- Load level of an open hospital cart; the same piece also serves as its roof. 800 a year.
- Datum: the cart's middle, x across, y along, mm.
- Posts: 35 square, at the corners of a 780 x 740 outline; the shelf is carried by them alone.
- Upright wires of 5 pass through: x ±357.5 at y 0, ±84, ±168, ±252; and y 337.5 at x ±50, ±150, ±250.
- Load levels have three square tubes of 20 beneath, along y, at x −200, 0 and 200. They must not show from the side.
- Load: 830 N, spread.
- Staff grip the edges with bare hands. Washed and disinfected.

Washing settles the material: 304 sheet, 1 mm thick, laser-cut with its wire holes and then folded. The wires get 5.3 mm holes.

The sheet itself only spans the 200 mm between tubes. The load ends up in the front and rear edges, which run about 710 mm from post to post. Half the load on one edge bends it with 415 N x 710 / 8 = 37 Nm. A plain 32 mm fold, counted alone, would see about 216 MPa, roughly the yield of 304. So each edge is first hemmed inward. With the hem and the sheet beside it the stress falls to an estimated 85 MPa, and hands meet a round edge.

Left open, though, the hem fails the washing: it is a gutter 2 mm wide and 7 mm deep, open upward, and holds up to 37 ml of water round each shelf where no cloth reaches. So the drawing calls for it to be filled to the lip with sanitary silicone, all round, once the shelf is welded in and its welds are cleaned. A bent nozzle reaches it from below, over the lip.

The 32 mm depth also hides the tubes: they end 21 mm below the top, and the hem's lip starts at 24 mm, so they can be turned in above it.

The corners are cut out for the posts, with 0.3 mm of play at each end of a fold. A closer fit, of 0.05 mm, is easier to weld but too tight to assemble: cut sheet and welded posts stray by a few tenths, and a shelf with 0.1 mm in all may not go in between them. With 0.6 mm in all it does, and filler still bridges the gaps. Overall it is 777 x 737 mm, just inside the cart's outline.

The part in FreeCAD (millimetres):

```python
"""Shelf."""

import math

import FreeCAD as App
import Part
from FreeCAD import Vector

SIDES = (1, -1)  # toward +x, then toward -x
CART_W = 780
CART_L = 740
POST_W = 35
RAIL_W = 30
SHELF_T = 1
SHELF_H = 32
SHELF_BEND_R = 1
SHELF_HEM = 6
WIRE_D = 5
WIRE_HOLE = 5.3
WIRE_IN = RAIL_W + WIRE_D / 2  # the uprights lie against the base rails, the cross wires against the posts
WIRES = [(s * (CART_W / 2 - WIRE_IN), 84 * k) for s in SIDES for k in range(-3, 4)] + [(100 * k - 50, CART_L / 2 - WIRE_IN) for k in range(-2, 4)]
CART_SPAN_X, CART_SPAN_Y = CART_W - 2 * POST_W, CART_L - 2 * POST_W


def drilled(shape, places, d, depth):
    return shape.cut([Part.makeCylinder(d / 2, depth, Vector(x, y, -depth)) for x, y in places])


SHELF_W, SHELF_L, SHELF_PLAY, SHELF_BEND = CART_W - 3, CART_L - 3, 0.3, SHELF_BEND_R + SHELF_T  # the play lets it in between welded posts


def shelf_section(width):
    """A tray upside down, with both edges hemmed inward."""
    x = width / 2 - SHELF_BEND  # centre of the bend and of the hem
    top, low = -SHELF_BEND, SHELF_BEND - SHELF_H
    outer, inner = SHELF_BEND, SHELF_BEND_R
    c = math.sqrt(0.5)
    # two points make a line, three an arc
    half = [
        [(0, 0), (x, 0)],
        [(x, 0), (x + c * outer, top + c * outer), (x + outer, top)],
        [(x + outer, top), (x + outer, low)],
        [(x + outer, low), (x, low - outer), (x - outer, low)],  # filled to its lip with sanitary silicone after welding
        [(x - outer, low), (x - outer, low + SHELF_HEM)],
        [(x - outer, low + SHELF_HEM), (x - inner, low + SHELF_HEM)],
        [(x - inner, low + SHELF_HEM), (x - inner, low)],
        [(x - inner, low), (x, low - inner), (x + inner, low)],
        [(x + inner, low), (x + inner, top)],
        [(x + inner, top), (x + c * inner, top + c * inner), (x, top + inner)],
        [(x, top + inner), (0, -SHELF_T)],
    ]
    other = [[(-px, pz) for px, pz in reversed(points)] for points in reversed(half)]
    edges = []
    for points in half + other:
        p = [Vector(px, 0, pz) for px, pz in points]
        curve = Part.Arc(*p) if len(p) == 3 else Part.LineSegment(*p)
        edges.append(curve.toShape())
    return Part.Face(Part.Wire(edges))


half_y = CART_SPAN_Y / 2 - SHELF_PLAY
half_x = CART_SPAN_X / 2 - SHELF_PLAY

section_x = shelf_section(SHELF_W).translated(Vector(0, -half_y, 0))
section_y = shelf_section(SHELF_L).rotated(Vector(0, 0, 0), Vector(0, 0, 1), 90).translated(Vector(-half_x, 0, 0))
folds = [section_x.extrude(Vector(0, 2 * half_y, 0)), section_y.extrude(Vector(2 * half_x, 0, 0))]

shelf = folds[0].fuse(folds[1]).removeSplitter()
shelf = drilled(shelf, WIRES, WIRE_HOLE, SHELF_T)

result = shelf
Part.show(result)
```
